Please design the outer hinge plate of a grapple jaw. It links the jaw's cross tube to a pivot pin in the frame.

With the pin's axis as datum, outboard and up, the tube's centre is at (67, 4) mm. The tube is 60 mm outside, of weldable structural steel, and runs parallel to the pin. The pin is 24.92 mm across and must not turn in this plate: a 6 mm flag on the pin lies on the outer face, and its M8 screw goes in 33 mm from the pin's axis, 45 degrees above outboard.

An even grip puts 26 kN on each plate through the pin. When one jaw is blocked, this rises to 55 kN. The jaw swings 57 degrees in the frame, in mud and grit. Four go into each grapple, 480 a year.

Pin and tube are only 67 mm apart, so a single flat plate can be eye, arm and saddle at once. It is laser cut from 15 mm S355, which welds to the tube without preheating.

The eye has a radius of 23 mm round a 25 mm bore, a wall of 10.5 mm. At the blocked-jaw load that gives 55 kN / (2 × 10.5 × 15 mm) = 175 MPa, half of yield.

The other end wraps half the tube's circumference. Fillets of 5 mm throat on both faces then carry 55 kN / (2 × 94 × 5 mm) = 58 MPa of direct load. They also carry a moment: the load stays nearly level while the plate swings with the jaw, so near closing it pulls at about 60 degrees to the arm. Taken as square to the arm, 48 mm from the weld's centroid, it gives 55 kN × 48 mm = 2.64 kN m. The two half rings of weld have a polar second moment of 504,000 mm⁴, so at their ends this moment makes 157 MPa along the arm and 100 MPa across it, the latter against the direct 58 MPa. Together that is √(157² + 42²) = 162 MPa, about two thirds of the 240 MPa that a fillet on S355 may carry. From the eye the outline widens to 78 mm at the tube, which leaves about 10 mm of metal outside the flag's M8 thread.

The bore is cut small and reamed after welding, in line with the jaw's other pin bores. Welding pulls the plates, and a bore finished beforehand would no longer line up.

The model, in CadQuery:

```python
"""Hinge lug."""

import math
import cadquery as cq

M8 = (8, 1.25)
LEAD = 0.5  # lead-in chamfer
WELD_PLAY = 0.2  # of a cut hole over what is welded into it; the beads are left off
PIN_D = 25
FLAG_REACH = 33
TUBE_AT = (67, 4)
TUBE_D = 60
ARM_T = 15
LUG_FLAG = 45
HINGE_LUG = [(TUBE_AT[0], -37, 0), (TUBE_AT[0], 41, 0), (34, 0, 39.5), (0, 0, 23), (32, 0, 35)]


def polar(radius, angle, about=(0, 0)):
    return about[0] + radius * math.cos(math.radians(angle)), about[1] + radius * math.sin(math.radians(angle))


LUG_SCREW = polar(FLAG_REACH, LUG_FLAG)


def plate_outline(circles):
    """A plate's outline: tangents and arcs drawn anticlockwise round circles (x, y, r)."""
    tangents = []
    for (x0, y0, r0), (x1, y1, r1) in zip(circles, circles[1:] + circles[:1]):
        normal = math.degrees(math.atan2(y1 - y0, x1 - x0) - math.acos((r0 - r1) / math.hypot(x1 - x0, y1 - y0)))
        tangents.append((polar(r0, normal, (x0, y0)), polar(r1, normal, (x1, y1)), r1))
    plate = cq.Workplane("XY").moveTo(*tangents[0][0])
    for (start, end, radius), following in zip(tangents, tangents[1:] + tangents[:1]):
        plate = plate.lineTo(*end)
        if radius:
            plate = plate.tangentArcPoint(following[0], relative=False)
    return plate.close()


def saddled(circles, thickness):
    """An arm whose outboard end sits on half of the cross tube."""
    tube = cq.Workplane("XY").moveTo(*TUBE_AT).circle((TUBE_D + WELD_PLAY) / 2).extrude(thickness)
    return plate_outline(circles).extrude(thickness).cut(tube)


lug = (
    saddled(HINGE_LUG, ARM_T)
    .faces(">Z")
    .workplane(origin=(0, 0, 0))
    .hole(PIN_D)
    # a lead-in at each mouth of the pin bore
    .edges(cq.selectors.RadiusNthSelector(0))
    .chamfer(LEAD)
    .faces(">Z")
    .workplane(origin=(0, 0, 0))
    .moveTo(*LUG_SCREW)
    .hole(M8[0])
)

result = lug
```
